- Contact bar that joins two busbar blades end to end. Two work as a pair, one on each flat side of the blades, and share the pole's 100 A.
- Datums: joint middle along the run, blade centreline across it.
- Blades: 10 mm wide, 3 thick, tips 27 mm either side of the middle. Each tip is bevelled at 10 degrees over 4.5 mm.
- Steel spring clips, 13 mm long, straddle the pair, centred 34.5 mm either side of the middle. Each presses with about 60 N when a blade is in.
- Posts 3.3 mm thick, 22 mm either side of the middle, stand between the pair.
- Room: an insulating pocket 92 mm long, with 12.6 mm for the bar's width.
- The next length's blades are pushed in by hand, dead, and may be withdrawn later.
- Fault: 14 kA peak and 1.4 kA for one second per pole. Surroundings at 35 C.
- Yearly need: 24,000.

Copper carries the current well but relaxes when warm, so the steel clips supply the force and the jaw only conducts. It is stamped from 1.5 mm ETP copper strip, 12 mm wide, and silvered. Two jaws give 2 x 18 = 36 mm², or 100 / 36 = 2.8 A/mm².

- **Contacts:** an embossed pad near each end, 2 x 5 mm and 0.5 mm high, fixes where the blade is touched. It lies 34.5 mm from the middle, right under the clip, so with both blades in the force passes straight through and does not bend the bar. The blade's bevel ends at 31.5 mm, so the pad rests on full thickness.
- **Ends:** flared at 20 degrees, to catch a blade when the floating pair sits off centre. The flare's bend begins just beyond the clip's end at 41 mm, so the clip lies clear of it.
- **Symmetry:** both ends are the same, so one stamping serves either side of the pair.

In a fault the two jaws carry current the same way and attract, which adds to their grip.

CAD program (build123d, mm):

```python
"""Jaw."""

from math import radians, tan
from build123d import *

BLADE_T = 3
JAW_W, JAW_T, JAW_X, FLARE_X, FLARE, JAW_R = 12, 1.5, 45.3, 41.8, 20, 3
CONTACT_X = 34.5
CONTACT_L = 2
CONTACT_W = 5
CONTACT_H = 0.5
SIDES = (1, -1)


def upright(y):
    """The plane (x, z) at y; it faces the front."""
    return Plane.XZ.offset(-y)


def level(z):
    return Plane.XY.offset(z)


def pad(plane, u, v, depth, taper=0, mode=Mode.ADD):
    """Extrudes the rectangle that spans u and v; a single number spans both sides of the middle."""
    u, v = (s if isinstance(s, tuple) else (-s, s) for s in (u, v))
    with BuildSketch(plane) as sketch:
        with Locations((sum(u) / 2, sum(v) / 2)):
            Rectangle(abs(u[1] - u[0]), abs(v[1] - v[0]))
    extrude(sketch.sketch, abs(depth), dir=plane.z_dir * depth, taper=taper, mode=mode)


def about(middle, size):
    return middle - size / 2, middle + size / 2


def bent(plane, line, thickness, radius):
    """The section of a strip that is bent along its middle line."""
    with BuildSketch(plane) as section:
        with BuildLine():
            FilletPolyline(line, radius=radius + thickness / 2)
        trace(line_width=thickness)
    return section.sketch.clean()


JAW_Z = (BLADE_T + JAW_T) / 2 + CONTACT_H
JAW_HALF = [(FLARE_X, JAW_Z), (JAW_X, JAW_Z + (JAW_X - FLARE_X) * tan(radians(FLARE)))]
JAW_LINE = [(-x, z) for x, z in reversed(JAW_HALF)] + JAW_HALF

with BuildPart() as jaw:
    extrude(bent(upright(0), JAW_LINE, JAW_T, JAW_R), JAW_W / 2, both=True)
    for side in SIDES:  # embossed contacts
        for z, mode in [(BLADE_T / 2, Mode.ADD), (BLADE_T / 2 + JAW_T, Mode.SUBTRACT)]:
            pad(level(z + CONTACT_H), about(side * CONTACT_X, CONTACT_L + 2 * CONTACT_H), CONTACT_W / 2 + CONTACT_H, -CONTACT_H, 45, mode)

result = jaw.part
```
